The blade of this angle-copying tool swings and slides on a 6 mm round shank, and is clamped between two wooden cheeks. Take the shank's axis as datum.

The handle is 25 mm wide, with its edges 12.5 mm either side of the axis. Its slit is 1.4 mm wide, open at the nose, and ends on a 45° slope, 92 mm behind the axis on one edge and 117 mm on the other. The blade's point must pack into it, with the tool no more than 275 mm long; the handle's butt is 135.5 mm behind the axis.

Set at 90°, the blade should reach at least 180 mm past the handle's edge, and slide at least 90 mm without coming off. It carries 1.5 N m in its own plane and a 5 N sideways push at the tip, with no lasting bend. Both long edges guide a marking knife, in damp workshops. Quantity: 20,000 a year.

Sideways bending decides the material. With a 1 mm strip and a 6.4 mm slot, 18.6 mm of width is left, and 5 N at 206 mm gives 5 × 206 / (18.6 / 6) = 330 MPa. That leaves annealed stainless no margin, so I use 420, hardened and tempered.

The strip is 25 mm wide to pack level with the handle, and 229.3 mm long over the rounded point. The slot is 109 mm long, so the shank travels 103 mm between closed ends. It starts 8 mm from the heel, which puts the point 206 mm past the handle at full reach.

Retracted, the 45° end stops 1 mm short of the slit's slope, and the packed tool is 135.5 + 114 = 249.5 mm long. The heel is an arc of 13.5 mm radius.

One die blanks outline and slot; the point's corners have 0.5 mm radii to suit it. The long edges are ground parallel after hardening.

CAD program (FreeCAD, mm):

```python
"""Blade. Origin in the middle of the heel's arc, not on the shank's axis; the point lies toward +x.

The shank's axis stands at x = 11 at full reach and at x = 114 retracted.
"""

from math import radians, sqrt, tan
import FreeCAD as App
import Part
from FreeCAD import Vector

BLADE_L, BLADE_W, BLADE_T = 230, 25, 1
POINT_ANGLE, POINT_R = 45, 0.5
SLANT = BLADE_W / tan(radians(POINT_ANGLE))
HEEL_R = 13.5
SLOT_X, SLOT_L, SLOT_W = 8, 109, 6.4

half = BLADE_W / 2
heel_x = HEEL_R - sqrt(HEEL_R**2 - half**2)

slot_r = SLOT_W / 2
x1 = SLOT_X + slot_r
x2 = SLOT_X + SLOT_L - slot_r
slot_wire = Part.Wire([
    Part.LineSegment(Vector(x1, -slot_r, 0), Vector(x2, -slot_r, 0)).toShape(),
    Part.Arc(Vector(x2, -slot_r, 0), Vector(SLOT_X + SLOT_L, 0, 0), Vector(x2, slot_r, 0)).toShape(),
    Part.LineSegment(Vector(x2, slot_r, 0), Vector(x1, slot_r, 0)).toShape(),
    Part.Arc(Vector(x1, slot_r, 0), Vector(SLOT_X, 0, 0), Vector(x1, -slot_r, 0)).toShape(),
])
slot = Part.Face(slot_wire).extrude(Vector(0, 0, BLADE_T))

p1 = Vector(heel_x, -half, 0)
p2 = Vector(BLADE_L - SLANT, -half, 0)
p3 = Vector(BLADE_L, half, 0)
p4 = Vector(heel_x, half, 0)
outline = Part.Wire([
    Part.LineSegment(p1, p2).toShape(),
    Part.LineSegment(p2, p3).toShape(),
    Part.LineSegment(p3, p4).toShape(),
    Part.Arc(p4, Vector(0, 0, 0), p1).toShape(),
])
blade = Part.Face(outline).extrude(Vector(0, 0, BLADE_T))

# upright edges at both ends of the slant
point_edges = [
    e for e in blade.Edges
    if abs(e.CenterOfMass.z - BLADE_T / 2) < 1e-6 and e.CenterOfMass.x > BLADE_L / 2
]
blade = blade.makeFillet(POINT_R, point_edges)
blade = blade.cut(slot)

result = blade
Part.show(result)
```
